Purpose: to close the front of a clamp that holds a remote control on the rim of a camera grip. x is forward and y sideways from the grip's centre; z is height.

- The rim is an oval, x = -23.5 to 12.5 and 25 mm wide, from z = 98 to 106.
- The rear half of the clamp ends at x = -2, is 38 mm wide, and has M4 threads 15.7 mm either side at z = 100.5.
- Two knurled M4 x 25 screws with 9.4 mm heads pull the halves together. They need at least 5 mm of thread.
- Allow 100 N in each screw, tightened by hand. The halves must not meet before the rim is gripped.
- It is taken off and refitted outdoors, and the operator's fingers rest near it.
- 1,000 a year.

The screws pull at the ends while the rim pushes back near the middle, so the bar works in bending. If all 200 N pressed at the centre, the moment there would be 100 x 15.7 = 1,570 N mm. The section is 4.5 mm thick and 8 mm high, which gives 58 MPa, or 60 MPa with its front edges chamfered: comfortable for 6061-T6, but a load that plastic would creep under.

It is a plain milled bar, 38 mm wide to match the rear half and 10.5 mm deep at the ends. Its back is hollowed to the rim's oval, which spreads the pressure and centres the bar sideways.

The ends stop at x = 6.5, 8.5 mm short of the rear half, so the screws always tighten on the rim. With the front face at x = 17, a 25 mm screw has 6 mm in its thread. Clearance holes of 4.3 mm let the bar settle, and the upright corners are rounded by 1 mm.

The edges round the top and bottom faces have a 0.5 mm chamfer, along the front and round the ends as far as the hollow. The operator's fingers rest there, and rounding the upright corners alone would leave these long edges as sharp 90 degree corners.

CAD program (FreeCAD, mm):

```python
"""Remote bar."""

import FreeCAD as App
import Part
from FreeCAD import Vector

GRIP_TOP = 106
GRIP_OVAL = [(1, 0), (0.98, 0.8), (0.8, 1.2)]              # poles of a section, in half lengths and half widths
RIM = (-23.5, 12.5, 12.5)
REMOTE_CLAMP_HALF = 19
REMOTE_BAR = (6.5, 17, 8)
REMOTE_BAR_EDGE = 0.5                                      # chamfer, for the operator's fingers
THUMB_Y = 15.7
THUMB_Z = 100.5
THUMB_HOLE = 4.3


def grip_half(back, front, half):
    """Half of a full oval, with about two degrees of draft at the parting."""
    middle, long = (back + front) / 2, (front - back) / 2
    poles = [*GRIP_OVAL, *[(-x, y) for x, y in GRIP_OVAL[::-1]]]
    curve = Part.BezierCurve()
    curve.setPoles([Vector(middle + x * long, y * half, 0) for x, y in poles])
    return curve.toShape()


def grip_oval(back, front, half):
    edge = grip_half(back, front, half)
    return Part.Face(Part.Wire([edge, edge.mirror(Vector(0, 0, 0), Vector(0, 1, 0))]))


x0, x1, high = REMOTE_BAR
bar = Part.makeBox(x1 - x0, 2 * REMOTE_CLAMP_HALF, high, Vector(x0, -REMOTE_CLAMP_HALF, THUMB_Z - high / 2))
bar = bar.makeFillet(1, [e for e in bar.Edges if abs(e.CenterOfMass.z - THUMB_Z) < 0.01])
rims = [e for e in bar.Edges if abs(e.CenterOfMass.z - THUMB_Z) > high / 2 - 0.01]
bar = bar.makeChamfer(REMOTE_BAR_EDGE, rims)  # before the hollow, whose own edges stay square
bar = bar.cut(grip_oval(*RIM).extrude(Vector(0, 0, GRIP_TOP + 1)))
for s in (1, -1):
    bar = bar.cut(Part.makeCylinder(THUMB_HOLE / 2, x1 - x0, Vector(x1, s * THUMB_Y, THUMB_Z), Vector(-1, 0, 0)))

result = bar
Part.show(result)
```
